- Insulating cap on a live meter jaw: it keeps fingers off and guides the meter's blade in.
- Datum: the jaw's seat, and the middle plane of the blade.
- The jaw is two upright copper strips, 22.5 mm wide. Above 29 mm they flare outward by 30°, to 12 mm across their outer corners at 34.2 mm; their tops are at 35.2.
- A spring clip round the strips ends at 21 mm.
- Insulating walls stand 9.8 mm either side of the middle plane.
- The blade is 19 x 2.4 mm and comes from above.
- The cap is pushed on by hand, without tools, and must stay when a meter is pulled.
- The jaw carries 200 A and runs warm; the material must not feed a flame.
- 36,000 a year.

At 36,000 a year a small injection moulding is the obvious route. Polycarbonate, V0 grade, is tough enough to snap on and doesn't sustain a flame.

The cap is a box of 18 x 26.5 mm with 1.5 mm walls. It starts 21.5 mm above the seat, just over the spring, and its top, also 1.5 mm thick, lies on the strips' ends.

The flare of the strips is a ready-made undercut. A 7 mm wide barb in each long side reaches in to 5.4 mm from the middle, under the tips at 6 mm. The barbs sit beside the strips, out of the blade's way. Two windows in the top let pins of the mould form them, so no slides are needed.

The blade's slot is 6.5 x 23 mm at the mouth and funnels at 40° to about 4 x 20.5 mm. That leaves 0.8 mm on each face of the blade. Near each end it is widened to 9 mm.

CAD program (FreeCAD, mm):

```python
"""Jaw cap. Finger guard and blade guide; a barb in each side snaps under the flared tip of a strip, out of the blade's way."""

import math
import FreeCAD as App
import Part
from FreeCAD import Vector

JAW_T = 2
JAW_H = 29
JAW_FLARE = 6
JAW_FLARE_ANGLE = 30
JAW_TOP = JAW_H + JAW_FLARE * math.cos(math.radians(JAW_FLARE_ANGLE)) + JAW_T * math.sin(math.radians(JAW_FLARE_ANGLE))
JAW_CAP, JAW_CAP_WALL, JAW_CAP_Z, BLADE_SLOT, BLADE_LEAD_IN = (18, 26.5), 1.5, 21.5, (6.5, 23), 40
SLOT_END, SLOT_ENDS = (9, 3), [(0, -8.6), (0, 8.6)]
BARB_W, BARB_X, BARB_Z, BARB_WINDOW, BARB_WINDOWS = 7, 5.4, (27, 32.8), (2.4, 9), [(-6.25, 0), (6.25, 0)]
DRAFT, ROOT_R = 1, 0.5  # of mouldings; their inside corners


def rounded_rectangle(size, r, place, z):
    x, y = place
    dx, dy = size[0] / 2 - r, size[1] / 2 - r
    corners = [(dx, dy, 0), (-dx, dy, 90), (-dx, -dy, 180), (dx, -dy, 270)]
    arcs = [Part.makeCircle(r, Vector(x + cx, y + cy, z), Vector(0, 0, 1), a, a + 90) for cx, cy, a in corners]
    edges = []
    for arc, following in zip(arcs, arcs[1:] + arcs[:1]):
        edges += [arc, Part.makeLine(arc.Vertexes[-1].Point, following.Vertexes[0].Point)]
    return Part.Wire(edges)


def pad(size, z0, z1, place=(0, 0), r=2, draft=0):
    """Rounded rectangle, full size at z0 and narrowing toward z1 by the draft."""
    inset = abs(z1 - z0) * math.tan(math.radians(draft))
    narrow = [length - 2 * inset for length in size]
    ends = [rounded_rectangle(size, r, place, z0), rounded_rectangle(narrow, r - inset, place, z1)]
    return Part.makeLoft(ends, True, True)


def windows(part, size, z0, z1, places=((0, 0),), r=2, draft=0):
    for place in places:
        part = part.cut(pad(size, z0, z1, place, r, draft))
    return part


def level_edges(part, z):
    """The edges around the flat face at that height."""
    return [e for e in part.Edges if abs(e.CenterOfMass.z - z) < 0.01]


inside = [size - 2 * JAW_CAP_WALL for size in JAW_CAP]
top = JAW_TOP + JAW_CAP_WALL

cap = pad(JAW_CAP, JAW_CAP_Z, top, r=3, draft=DRAFT)
cap = cap.makeFillet(1.2, level_edges(cap, top))
cap = windows(cap, inside, JAW_CAP_Z, JAW_TOP, r=1.6, draft=DRAFT)
cap = cap.makeFillet(ROOT_R / 2, level_edges(cap, JAW_TOP))
cap = windows(cap, BLADE_SLOT, top, JAW_TOP, r=1.5, draft=BLADE_LEAD_IN)
cap = windows(cap, SLOT_END, top, JAW_TOP, SLOT_ENDS, r=0.5, draft=DRAFT)
cap = windows(cap, BARB_WINDOW, top, BARB_Z[1], BARB_WINDOWS, r=0.5, draft=DRAFT)

profile = [(inside[0] / 2, BARB_Z[0]), (inside[0] / 2, BARB_Z[1]), (BARB_X, BARB_Z[1]), (BARB_X, BARB_Z[1] - 0.8)]
points = [Vector(x, -BARB_W / 2, z) for x, z in profile]
barb = Part.Face(Part.makePolygon(points + points[:1])).extrude(Vector(0, BARB_W, 0))
cap = cap.multiFuse([barb, barb.mirror(Vector(0, 0, 0), Vector(1, 0, 0))]).removeSplitter()

result = cap
Part.show(result)
```
